- Top of a scissor jack: joins two arms and carries a seat's hanger plate.
- Datum: midway between the two arm pivots, on their level.
- Pivots: 10 mm pins, 20 mm either side of the datum.
- Arms: 40 mm wide, with 1 mm bush flanges on both faces. They swing from nearly level to nearly upright.
- Toothed plates on the arms turn about the pivots with a tip radius of 23.5 mm, and their teeth point upward when the jack is raised.
- Hanger plate: flat, lies on top, held by four M6 screws from above, at 40 mm fore and aft and 8 mm to each side.
- Load: 760 N hung 81 mm to one side; each arm also pushes its pin inward with 3.6 kN.
- 40 needed yearly, for indoor use.

The arms need a wall on each side and the hanger needs a flat top, so the head is a channel folded from 3.42 mm S355, open downward. Inside it is 42.8 mm wide: the arm's 40 mm, two bush flanges, and 0.4 mm of play a side.

The top's inner face is 25.5 mm above the pivots, which clears the teeth by 2 mm. Once the arms are in, nobody can hold a nut under the top. Four 8.7 mm holes therefore take self-clinching M6 nuts, pressed in beforehand. The head is 100 mm long, which leaves 5.6 mm of metal beyond the nut holes.

The walls reach 10 mm below the pivots and taper towards their lower edge, with 8 mm corner radii. The pivot holes are reamed through both walls after folding, so that the pins run square. The head is then painted, with the pivot holes and the nuts' threads plugged, as a coat of paint in the holes would keep the pins out.

The part in CadQuery (millimetres):

```python
"""Jack head, drawn upside down: the origin is the datum between the pivots, z points down and x runs fore and aft."""

import cadquery as cq

ENDS = (1, -1)
PIVOT_Y = 20  # half the distance between two meshing arms
UPPER_W = 40
PIN_D = 10
PIN_BUSH_WALL = 1
FOLD_PLAY = 0.4
HEAD_IN = UPPER_W + 2 * (PIN_BUSH_WALL + FOLD_PLAY)
HEAD_T, HEAD_BEND = 3.42, 4.5
HEAD_RISE, HEAD_L, HEAD_TIP, HEAD_SKIRT = 25.5, 100, 62, 10
HEAD_SCREWS = [(x, y) for x in (-8, 8) for y in (-40, 40)]
CLINCH_6 = 8.7


def head_blank():
    """The head's outer form: the flange outline across the full width, with the folds rounded."""
    web, knee = -HEAD_RISE - HEAD_T, -12
    return (
        cq.Workplane("XZ")
        .polyline([
            (-HEAD_L / 2, web),
            (HEAD_L / 2, web),
            (HEAD_L / 2, knee),
            (HEAD_TIP / 2, HEAD_SKIRT),
            (-HEAD_TIP / 2, HEAD_SKIRT),
            (-HEAD_L / 2, knee),
        ])
        .close()
        .extrude(HEAD_IN / 2 + HEAD_T, both=True)
        .edges("|Y and (not <Z)")
        .fillet(8)
        .edges("|X and <Z")
        .fillet(HEAD_BEND + HEAD_T)
    )


HEAD_PINS = [(end * PIVOT_Y, 0) for end in ENDS]

inside = (
    cq.Workplane("XY", origin=(0, 0, -HEAD_RISE))
    .box(HEAD_L, HEAD_IN, HEAD_RISE + HEAD_SKIRT, centered=(True, True, False))
    .edges("|X and <Z")
    .fillet(HEAD_BEND)
)
pins = cq.Workplane("XZ").pushPoints(HEAD_PINS).circle(PIN_D / 2).extrude(50, both=True)
screws = (
    cq.Workplane("XY")
    .pushPoints([(y, x) for x, y in HEAD_SCREWS])
    .circle(CLINCH_6 / 2)
    .extrude(-2 * HEAD_RISE)
)

result = head_blank().cut(inside).cut(pins).cut(screws)
```
